The poles of a 12 V lead-acid battery are soft lead posts, which can't hold a bolt thread. Design one insert for both that takes the cable bolt. Depths are from the cable lug's seat.

- Cable: a 2 mm lug with a 6.4 mm hole, an M6 x 16 bolt, and two washers of 1.6 mm each. It is tightened to 5 N m and carries 45 A.
- The post is cast round the insert. Its top is 8 mm down, 17.4 mm across; its foot is 31 mm down, 18.2 mm across. Below the foot lies a 5 mm strap, which feeds the post and must freeze after it.
- Acid wets the strap's underside and must never reach the insert.
- An O-ring of 17.5 mm bore is later slid over the insert onto the post.
- It is used in boats, up to 40 °C.
- 100,000 a year.

Five newton metres on M6 pulls about 5/(0.2 x 0.006) = 4.2 kN. Brass holds that in its thread and turns quickly from bar, so I use C360. The lug bears on the same brass, so this pull never reaches the lead.

The 16 mm head rests on the post, and still passes through the O-ring. The 12 mm shank is knurled and spreads 5 N m over 20 mm of lead at about 1 MPa. A groove 2 mm wide and 1 mm deep, below the thread, stops it pulling out.

The shank reaches 30 mm down, 1 mm short of the strap. That leaves about 3 mm of lead, which freezes before the strap, and keeps acid off the brass.

The thread is 14.5 mm deep in a 17.5 mm blind hole. With its washers, the bolt enters 10.8 to 12.8 mm, so it can't bottom. Tin helps lead wet the brass and protects the contact face.

The part in OpenSCAD (millimetres):

```openscad
// Terminal.

$fn = 96;

post_top = 205;
terminal_d = 16;
terminal_top = 213;
thread_d = 6;
thread_pitch = 1;
terminal_chamfer = 0.4;
thread_depth = 14.5;
drill_depth = 17.5;
shank_d = 12;
shoulder_r = 0.4;
terminal_l = 30;  // the shank cores the post down to its foot, so that the post freezes before the strap that feeds it
// a groove and a knurl, which isn't drawn, key the shank into the post
key_d = 10;
key_w = 2;
key_depth = 19;
flange_h = terminal_top - post_top;
eps = 0.01;

// The origin is the middle of the face that the cable lug bears on.
module terminal_blank() {
    flange_r = terminal_d / 2;
    shank_r = shank_d / 2;

    rotate_extrude()
        polygon(concat(
            [
                [0, 0],
                [flange_r - terminal_chamfer, 0],
                [flange_r, -terminal_chamfer],
                [flange_r, -flange_h]
            ],
            // shoulder fillet
            [for (a = [90 : 7.5 : 180])
                [shank_r + shoulder_r + shoulder_r * cos(a),
                 -flange_h - shoulder_r + shoulder_r * sin(a)]],
            // key groove
            [
                [shank_r, -key_depth + key_w],
                [key_d / 2, -key_depth + key_w],
                [key_d / 2, -key_depth],
                [shank_r, -key_depth]
            ],
            [
                [shank_r, -terminal_l + terminal_chamfer],
                [shank_r - terminal_chamfer, -terminal_l],
                [0, -terminal_l]
            ]
        ));
}

module hole(d, depth) {
    translate([0, 0, -depth])
        cylinder(d = d, h = depth + eps);
}

module terminal() {
    difference() {
        terminal_blank();
        hole(thread_d - thread_pitch, drill_depth);
        hole(thread_d, thread_depth);
    }
}

terminal();
```
